Job: seal and drive the oil in a hand pump, 78 mm a stroke, and shut the air path at rest. Zero is the top of the return spring, which bears up on this piece; up is positive.

- Cylinder: over the lip's travel the bore narrows from 22.03 to 21.97 mm. At rest a 2 mm vent in its wall, centred at +5, must stay open above the seal.
- Spring: 19 mm outside, 16.4 inside, 10.5 to 39 N.
- Hollow stem: end at +1.2, 12.75 mm across at +2.2, 13.0 at +11.2, bore 10.4. Oil passes up through it.
- Guide sleeve, the top stop: bore 15.1 mm at +11.1, flaring to 16.1 at +10.9.
- Bottom stop: a ring, 10.5 to 12.1 mm, that meets this piece at zero with 80 N.
- Room below zero: 36 mm.

Pressure reaches 2 bar. Gear oil may swell plastics by 1% or more. Yearly need: 500,000.

A sliding seal without a separate ring needs a soft plastic, so this is an LDPE injection moulding. The lip is 22.25 mm across and 0.7 thick, flared from a 21.6 mm skirt over its last 5 mm. It is 0.22 to 0.28 mm tight and faces down, so pressure spreads it. The skirt is 0.37 mm clear, room for 1.7% of swelling. The cup reaches 18 mm down round the spring, and its lip stays below the vent.

A 1.2 mm web takes the spring underneath and the stem on top. Its 9.5 mm hole passes the oil, and the bottom stop lands on the web straight under the stem's end.

The hub is 16.2 mm across and grips the stem for 10 mm, 0.3 mm tight. Its top edge is a cone with the sleeve's slope, so it is both stop and air seal. The gate goes on the hub's end, off the cone. The seam runs round the lip's end, where the lip is widest and touches the bore, so the mould must close there without flash.

The part in FreeCAD (millimetres):

```python
"""Piston, built upward from the lip's end, which is 18 mm below the brief's zero. Levels (_z) count from 2 mm below the brief's zero."""

from math import radians, tan
import FreeCAD as App
import Part
from FreeCAD import Vector

wall, blend = 1.2, 0.3
draft_angle = 0.8
draft = tan(radians(draft_angle))
soft_grip = 0.3  # interference of the hub on the stem, on the diameter
stem_d = 13
piston_z, lip_h = -16, 5
lip_d, lip_t = 22.25, 0.7  # the flared lip seals
skirt_d, skirt_t = 21.6, 0.8  # the skirt only guides, and has room to swell in oil
web_z, web_bore_d, hub_d, hub_h = 2, 9.5, 16.2, 10
hub_cone, cone_slope = 0.7, 0.5  # at rest it seats in the guide sleeve: the top stop, which shuts the air path
foot_z = web_z + wall
hub_top_z = foot_z + hub_h


def turned(*points):
    """A body of revolution about z, from points (diameter, height) or (diameter, height, corner radius)."""
    outline = [Vector(p[0] / 2, 0, p[1]) for p in points]
    profile = Part.Face(Part.makePolygon(outline + outline[:1]))
    body = profile.revolve(Vector(0, 0, 0), Vector(0, 0, 1), 360)
    for d, z, radius in (p for p in points if len(p) == 3):
        corner = [
            e for e in body.Edges
            if isinstance(e.Curve, Part.Circle)
            and abs(e.Curve.Radius - d / 2) < 1e-5
            and abs(e.Curve.Center.z - z) < 1e-5
        ]
        body = body.makeFillet(radius, corner)
    return body


web, foot, top = web_z - piston_z, foot_z - piston_z, hub_top_z - piston_z
waist_d, hub_bore_d = skirt_d - 0.3, stem_d - soft_grip
piston = turned(
    (lip_d - 2 * lip_t, 0),
    (lip_d, 0),
    (skirt_d, lip_h),
    (waist_d, foot, 0.8),
    (hub_d + 0.2, foot, 2 * blend),
    (hub_d, top - cone_slope * hub_cone),
    (hub_d - 2 * hub_cone, top),
    (hub_bore_d, top),
    (hub_bore_d - 2 * draft * hub_h, foot),
    (web_bore_d, foot),
    (web_bore_d, web),
    (waist_d - 2 * skirt_t, web, blend),
    (skirt_d - 2 * skirt_t, lip_h),
)

result = piston
Part.show(result)
```
